- Frames the round talk button on a robot toy's chest, guides it and keeps it from falling out.
- Datum: centre of the chest pocket's floor, z outward.
- Pocket: 33 mm across at the floor, widening 1 degree a side. The floor is 1.8 mm thick, with 1.85 mm holes on a 15.2 mm radius at 40, 140 and 270 degrees.
- Torso skin: curved, about 7.6 mm above the floor in the middle.
- Button: 27.5 mm across at z 2, narrowing 1 degree a side outward. Three tabs, 4 mm wide and from z 2 to 3, stand out 1.1 mm at 90, 215 and 325 degrees. It sinks 0.55 mm and may tip.
- A spring boot presses the button outward with up to 0.3 N.
- Wanted look: bright metal. Falls from 850 mm. 50,000 a year.

The ring is trim, guide and retainer in one, so it is a single injection moulding in ABS, painted silver. A metal ring would be heavier and would still need fixings.

Its outside is 32.8 mm at the floor, 0.1 mm clear of the pocket all round. The bore starts at 28.0 mm and narrows with the button, which leaves about 0.2 mm a side for sliding and tipping.

Three notches, 4.5 mm wide and 3 mm high, open at the floor. The button's tabs lie in them and stop against their roofs, which holds the button in and keeps it from turning.

The front follows the torso at its outer edge and sinks 0.9 mm across the band, so the silver catches the light as a bevel.

Three 1.6 mm pegs go through the floor and are heat-staked to 3 mm heads. No screw would fit in a band this narrow.

The part in CadQuery (millimetres):

```python
"""Chest ring."""

import math
import cadquery as cq

DRAFT, RIB_DRAFT = 1, 0.6  # degrees
HEAD_X, HEAD_TOP, HEAD_Z = 60, 56, 116
HEAD_Y = 48  # half depth; the torso is as much slimmer than it is wide
BELLY = [(2, 16.3), (30, 16.8), (39.3, 27), (39.3, 55)]
CHEST = [BELLY[-1], (39.3, 66), (37, 69.3), (30.6, 72.7)]
NECK = [CHEST[-1], (27.2, 74.5), (27.2, 77.8), (31, 78.9)]
CHEEK = [NECK[-1], (50, 84.4), (HEAD_X, 96), (HEAD_X, HEAD_Z)]
TORSO_FULL, FULL_BELOW, ROUND_ABOVE = 2.6, 65, 95  # the torso's section is fuller than the head's ellipse
TRIM_PLAY = 0.1
PEG_D = 1.6
STAKE_D = 3
STAKE_H = 0.7
KEY_PLAY = 0.25
CHEST_Z = 48.2
RING_D = 33
RING_W = 2.6
RING_BEVEL = 0.9
CHEST_Y = -23.7
CHEST_FLOOR = 1.8
RING_PEGS = [
    ((RING_D - RING_W) / 2 * math.cos(math.radians(a)), (RING_D - RING_W) / 2 * math.sin(math.radians(a)))
    for a in (40, 140, 270)
]
BUTTON_TABS, TAB_W, TAB_OUT, TAB_T = (90, 215, 325), 4, 1.2, 1
SKIRT_GAP = 2  # pressed at its edge, the button tips about the far tabs, and that edge sinks 1.4 before the switches close


def slope(degrees):
    return math.tan(math.radians(degrees))


def pin(d, length, draft=RIB_DRAFT):
    """A drafted round feature: d across at its start, and growing by the draft."""
    return cq.Solid.makeCone(d / 2, d / 2 + length * slope(draft), length)


def loop(points):
    return cq.Edge.makeSpline(
        [cq.Vector(*p) for p in points], periodic=True, parameters=list(range(len(points) + 1))
    )


def band(*loops):
    """A ring whose section has one corner on each of the closed rows of points."""
    edges = [loop(points) for points in loops]
    faces = [cq.Face.makeRuledSurface(a, b) for a, b in zip(edges, edges[1:] + edges[:1])]
    return cq.Solid.makeSolid(cq.Shell.makeShell(faces)).fix()


def stations():
    """Points along the outline of torso and head."""
    curves = [(BELLY, 12), (CHEST, 7), (NECK, 4), (CHEEK, 12)]
    points = []
    for poles, n in curves:
        curve = cq.Edge.makeBezier([cq.Vector(*p) for p in poles])
        points += [curve.positionAt(k / n) for k in range(n)]
    crown = cq.Edge.makeEllipse(HEAD_X, HEAD_TOP, cq.Vector(0, HEAD_Z, 0), angle1=0, angle2=85)
    return points + [crown.positionAt(k / 12) for k in range(13)]


def trunk():
    """Torso, neck and head as one loft through level sections."""
    sections = []
    for at in stations():
        wide, deep, z = at.x, at.x * HEAD_Y / HEAD_X, at.y
        k = min(max((ROUND_ABOVE - at.y) / (ROUND_ABOVE - FULL_BELOW), 0), 1)
        full = 2 + (TORSO_FULL - 2) * k * k * (3 - 2 * k)
        turns = [(math.sin(math.radians(a)), math.cos(math.radians(a))) for a in range(0, 360, 15)]
        reach = [(abs(u) ** full + abs(v) ** full) ** (-1 / full) for u, v in turns]
        section = loop([(wide * r * u, deep * r * v, z) for r, (u, v) in zip(reach, turns)])
        sections.append(cq.Wire.assembleEdges([section]))
    return cq.Solid.makeLoft(sections)


AT_CHEST = cq.Location(cq.Plane(origin=(0, CHEST_Y, CHEST_Z), xDir=(1, 0, 0), normal=(0, -1, 0)))

# The torso in the chest pocket's coordinates: z out of its floor.
chest = trunk().moved(AT_CHEST.inverse)


def on_chest(r, sink):
    """A circle of points round the button, sunk under the skin."""
    points = []
    for a in range(0, 360, 15):
        x, y = r * math.cos(math.radians(a)), r * math.sin(math.radians(a))
        line = cq.Edge.makeLine(cq.Vector(x, y, 0), cq.Vector(x, y, 100))
        skin = max(v.Z for v in line.intersect(chest).Vertices())
        points.append((x, y, skin - sink))
    return points


outer, inner, fall = RING_D / 2, RING_D / 2 - RING_W, RING_BEVEL / RING_W
ring = (
    cq.Workplane(obj=pin(RING_D - 2 * TRIM_PLAY, 10, DRAFT))
    .cut(cq.Workplane(obj=pin(2 * inner + 0.2, 10, -DRAFT)))
    .intersect(
        cq.Workplane(
            obj=band(
                on_chest(outer + 1, -fall),
                on_chest(inner - 1, RING_BEVEL + fall),
                on_chest(inner - 1, 10),
                on_chest(outer + 1, 10),
            )
        )
    )
)

# notches for the button's tabs
notch = (
    cq.Workplane()
    .box(2 * (TAB_OUT + 0.1), TAB_W + 2 * KEY_PLAY, SKIRT_GAP + TAB_T, centered=(True, True, False))
    .translate((inner, 0, 0))
)
for angle in BUTTON_TABS:
    ring = ring.cut(notch.rotate((0, 0, 0), (0, 0, 1), angle))

# pegs with their staked heads
peg = cq.Workplane(obj=pin(PEG_D, CHEST_FLOOR)).union(
    cq.Workplane().circle(STAKE_D / 2).extrude(-STAKE_H)
)
for x, y in RING_PEGS:
    ring = ring.union(peg.translate((x, y, -CHEST_FLOOR)))

result = ring
```
